We need insulation between a mains power board and the earthed steel tray that it sits in. Measure x from the tray's centreline, y from its front face and z from its underside.

The tray is 1 mm sheet, with inner wall faces at x = ±41. The board is 79 wide, with its underside at z = 5. Live screw heads hang down to z = 2.6, and we want 2.5 mm of air or a solid barrier. Standoffs 4.2 across stand at (-34.5, 39), (26, 39), (34.5, 137.5) and (±34.5, 254).

A spring fills the left wall up to y = 44, and an earth terminal reaches y = 31. The lid's side flanges end at z = 31.5, 0.1 mm inside the walls; on the left they leave y = 114 to 232 open. A screwdriver must reach trimmers through the left wall at y = 199 and 227, z = 24.5 and 33.5, by holes 4.5 across.

It sees up to 100 °C near the heat sinks and must not feed a flame. 20,000 a year.

The live screw heads hang only 1.6 mm above the steel, so air alone won't do and a solid sheet has to lie between. I take 0.5 mm flame-retardant polycarbonate, cut on a steel-rule die and folded hot into a tray. One piece covers floor and both walls, so there is no seam at the lower corners.

The floor runs from y = 32, just behind the earth terminal, to 251, short of the rear standoffs. That leaves three standoff holes, at 4.8 mm for 4.2 mm posts. The side walls start at y = 45 to miss the spring. They rise to z = 31, half a millimetre below the lid's flanges, so the closed lid keeps the liner down and it needs no glue.

Inside the folded walls 81 mm remain, 1 mm to spare on each side of the board. Two 4.8 mm holes in the left wall let the screwdriver through to the lower trimmers. The tray's upper two holes begin at z = 31.25, just above the liner.

The part in FreeCAD (millimetres):

```python
"""Liner."""

import FreeCAD as App
import Part
from FreeCAD import Vector

WIDTH = 84
T = 1  # sheet
SIDE = WIDTH / 2
FLANGE_Z = 31.5
TRIMMERS = [(y, z) for y in (199, 227) for z in (24.5, 33.5)]
LEAF_Y = (7.5, 44)
BOARD_SCREWS = [(-34.5, 254), (34.5, 254)]  # on the tray's standoffs; these two stand behind the liner
BOARD_SCREWS += [(-34.5, 39), (26, 39), (34.5, 137.5)]
LINER_T, LINER_R, LINER_Y, LINER_Z, LINER_HOLE = 0.5, 0.6, (32, 251), FLANGE_Z - 0.5, 4.8  # shut in under the cover's flanges
LINER_WALL_Y = (LEAF_Y[1] + 1, LINER_Y[1])

X_AXIS = Vector(1, 0, 0)
Y_AXIS = Vector(0, 1, 0)

half = SIDE - T - LINER_T - LINER_R
length = LINER_WALL_Y[1] - LINER_WALL_Y[0]


def edges_at(shape, z, axis):
    """The edges at height z that run along the axis."""
    return [
        e
        for e in shape.Edges
        if all(abs(v.Z - z) < 1e-5 for v in e.Vertexes)
        and abs(e.tangentAt(e.FirstParameter).dot(axis)) > 0.999
    ]


# The channel: floor, bends and walls
inside = Part.makeBox(
    2 * (SIDE - T - LINER_T), length, LINER_Z,
    Vector(-(SIDE - T - LINER_T), LINER_WALL_Y[0], T + LINER_T),
)
inside = inside.makeFillet(LINER_R, edges_at(inside, T + LINER_T, Y_AXIS))

liner = Part.makeBox(
    2 * (SIDE - T), length, LINER_Z - T,
    Vector(-(SIDE - T), LINER_WALL_Y[0], T),
)
liner = liner.makeFillet(LINER_R + LINER_T, edges_at(liner, T, Y_AXIS))
liner = liner.cut(inside)
liner = liner.makeFillet(2, edges_at(liner, LINER_Z, X_AXIS))

# The floor runs on past the walls
tongue = Part.makeBox(
    2 * half, LINER_WALL_Y[0] - LINER_Y[0], LINER_T,
    Vector(-half, LINER_Y[0], T),
)
liner = liner.fuse(tongue).removeSplitter()

# Holes for the standoffs under the board's screws, and for the trimmers
screw_holes = [
    Part.makeCylinder(LINER_HOLE / 2, LINER_T, Vector(x, y, T))
    for x, y in BOARD_SCREWS
    if y < LINER_Y[1]
]
trimmer_holes = [
    Part.makeCylinder(LINER_HOLE / 2, LINER_T, Vector(-(SIDE - T), y, z), X_AXIS)
    for y, z in TRIMMERS
    if z < LINER_Z
]

result = liner.cut(screw_holes + trimmer_holes)
Part.show(result)
```
